- Catches a robot's swivel if it runs past its range at full speed. It may be ruined in doing so, but the castings may not.
- Datum: the base's top face, z upward. The post stands in a bored socket, Ø48 and 76 deep, where an M8 set screw from the side keeps it from rattling.
- A dog on the turning platform strikes it from either side. The dog's lower edge is at z = 66, and the ceiling at z = 128, but a motor's pocket that also passes over the post comes down to z = 86.
- Energy to absorb: 2.9 kJ. Force on the dog: 125 kN at most.
- Slow touches land on a urethane sleeve, 31 inside, 40 outside and 25 high.
- A spent post leaves upward, through a slot 60 mm wide.
- 400 a year.

A rigid post would pass the whole shock to the castings, so this one is made to bend. S355 is tough enough to fold without snapping, and every section is round, so it turns from bar.

The hinge forms just above the collar, at Ø42. With a flow stress of about 450 MPa it yields at 450 × 42³ / 6 = 5.6 kN m. Over the 54 mm up to the dog's lower edge that is 103 kN, inside the limit. Bending through 35° absorbs 5.6 × 0.61 = 3.4 kJ.

The shank is Ø47.96, a slip fit, so that a bent post can be drawn. A Ø54 collar rests on the base and sets the height. Above the hinge the post tapers to Ø36, and a Ø32 neck stretches the urethane sleeve and holds it from z = 56 to 81, across the dog's lower edge. An M10 thread in the top takes the puller. The top is at z = 82, and so passes 4 mm under the motor's pocket.

The model, in build123d:

```python
"""Stop post."""

import math
from dataclasses import dataclass
from functools import cache
from build123d import *

STAND_H = 540  # floor to the base's seat
BASE = Pos(0, 0, STAND_H) * Rot(0, 0, -90)
PITCH = {3: 0.5, 4: 0.7, 5: 0.8, 6: 1, 8: 1.25, 10: 1.5, 12: 1.75, 16: 2, 20: 2.5}
FINE_PITCH = {8: 1, 10: 1, 16: 1.5}  # of fine threads
TAP_DRILL = {3: 2.5, 4: 3.3, 5: 4.2, 6: 5, 8: 6.8, 10: 8.5, 12: 10.2, 16: 14, 20: 17.5}
SLIP = 0.04  # comes off a spigot
POINT = 0.3  # of a drill, in diameters
WAY = {"X": Vector(1, 0, 0), "Y": Vector(0, 1, 0), "Z": Vector(0, 0, 1)}
SHEET = {"X": Plane.YZ, "Y": Plane.XZ, "Z": Plane.XY}  # sketches read (y, z), (x, z) and (x, y)
CUT = Mode.SUBTRACT


def polar(r, angle, centre=(0, 0)):
    return centre[0] + r * math.cos(math.radians(angle)), centre[1] + r * math.sin(math.radians(angle))


def spot(axis, level, at=(0, 0)):
    return SHEET[axis].from_local_coords(at) + WAY[axis] * level


def facing(axis, level, way=1, at=(0, 0), turn=0):
    """A place on that level whose z points along the axis (way 1) or against it."""
    return Plane(spot(axis, level, at), x_dir=spot(axis, 0, polar(1, turn)), z_dir=WAY[axis] * way).location


def outline(points, r=0):
    """A face through (u, v) corners; a third number, or r, rounds the corner."""
    runs = []
    for before, here, after in zip([points[-1], *points], points, [*points[1:], points[0]]):
        p, radius = Vector(here[:2]), here[2] if len(here) > 2 else r
        a, b = (Vector(before[:2]) - p).normalized(), (Vector(after[:2]) - p).normalized()
        half = math.acos(max(-1, min(1, a.dot(b)))) / 2
        reach = radius / math.tan(half)
        runs.append((p + a * reach, p + (a + b).normalized() * radius * (1 / math.sin(half) - 1), p + b * reach) if radius else (p,))
    edges = []
    for run, following in zip(runs, [*runs[1:], runs[0]]):
        if len(run) == 3:
            edges.append(Edge.make_three_point_arc(*run))
        if (run[-1] - following[0]).length > 1e-6:
            edges.append(Edge.make_line(run[-1], following[0]))
    return Face(Wire(edges))


def turned(axis, profile, at=(0, 0), mode=Mode.ADD):
    """Revolves a closed profile of (diameter, level) corners."""
    plane = Plane(spot(axis, 0, at), x_dir=SHEET[axis].x_dir, z_dir=SHEET[axis].x_dir.cross(WAY[axis]))
    section = plane * outline([(p[0] / 2, *p[1:]) for p in profile])
    return revolve(section, Axis(spot(axis, 0, at), WAY[axis]), mode=mode)


def box(u0, v0, u1, v1):
    return [(u0, v0), (u1, v0), (u1, v1), (u0, v1)]


@dataclass(frozen=True)
class Holes:
    """Like holes that start on a level of a link and open along way. kind: plain, tapped or reamed."""

    link: Location
    axis: str
    level: float
    way: int
    points: tuple
    d: float
    depth: float
    kind: str = "plain"
    through: bool = False
    sink: float = 0  # a counterbore of sink_d stands this high above the level
    sink_d: float = 0
    fine: bool = False

    def mouths(self, frame=Location()):
        return [frame.inverse() * self.link * facing(self.axis, self.level, self.way, p) for p in self.points]

    @property
    def pitch(self):
        return (FINE_PITCH if self.fine else PITCH).get(self.d, 0)

    @property
    def drilled(self):
        """Depth of the full diameter."""
        return self.depth + (0 if self.through else {"tapped": 2 * self.pitch, "reamed": 0.5, "plain": 0}[self.kind])

    @property
    def drill(self):
        core = self.d - self.pitch if self.fine else TAP_DRILL.get(self.d)
        return {"tapped": core, "reamed": round(self.d) - 0.25, "plain": self.d}[self.kind]


@cache
def hole_shape(d, depth, drill, drilled, through, sink, sink_d):
    top = [(sink_d, sink), (sink_d, 0), (d, 0)] if sink else [(d, 0.2)]
    blind = [(d, -depth), *([(drill, -depth), (drill, -drilled)] if drill < d else []), (0, -drilled - POINT * drill)]
    foot = [(d, -depth - 0.2), (0, -depth - 0.2)] if through else blind
    with BuildPart() as hole:
        turned("Z", [(0, top[0][1]), *top, *foot])
    return hole.part


def drill(frame, *patterns):
    """Cuts holes into the piece that stands at frame."""
    add(
        [mouth * hole_shape(h.d, h.depth, h.drill, h.drilled, h.through, h.sink, h.sink_d) for h in patterns for mouth in h.mouths(frame)],
        mode=CUT,
    )


BASE_TOP = 206
POST_AT, POST_TOP, POST_SHANK = (-195, 0), 288, (48, 76)
POST_H = POST_TOP - BASE_TOP
POST_NECK, POST_SLEEVE = 32, (31, 40, 25)
STOP_POST = (
    (
        (POST_SHANK[0] - 1.5, -POST_SHANK[1]), (POST_SHANK[0] - SLIP, 2 - POST_SHANK[1]), (POST_SHANK[0] - SLIP, 0), (54, 0), (54, 5),
        (42, 12), (36, POST_H - POST_SLEEVE[2] - 1), (POST_NECK, POST_H - POST_SLEEVE[2] - 1), (POST_NECK, POST_H - 1),
        (POST_NECK - 2, POST_H),
    ),
    (),
)
POST_PULLER = Holes(BASE, "Z", POST_TOP, 1, (POST_AT,), 10, 13, "tapped")


def lathe_work(outside, inside, grooves=()):
    """A turned piece along z."""
    with BuildPart() as part:
        back = [*reversed(inside)] if inside else [(0, outside[0][1])]
        turned("Z", [*outside, *([] if inside and inside[-1][0] else [(0, outside[-1][1])]), *back])
        for g in grooves:
            turned("Z", box(g.floor, g.start, g.seat + math.copysign(1, g.seat - g.floor), g.end), mode=CUT)
    return part.part


with BuildPart() as part:
    add(lathe_work(*STOP_POST))
    drill(BASE * Pos(*POST_AT, BASE_TOP), POST_PULLER)

result = part.part
```
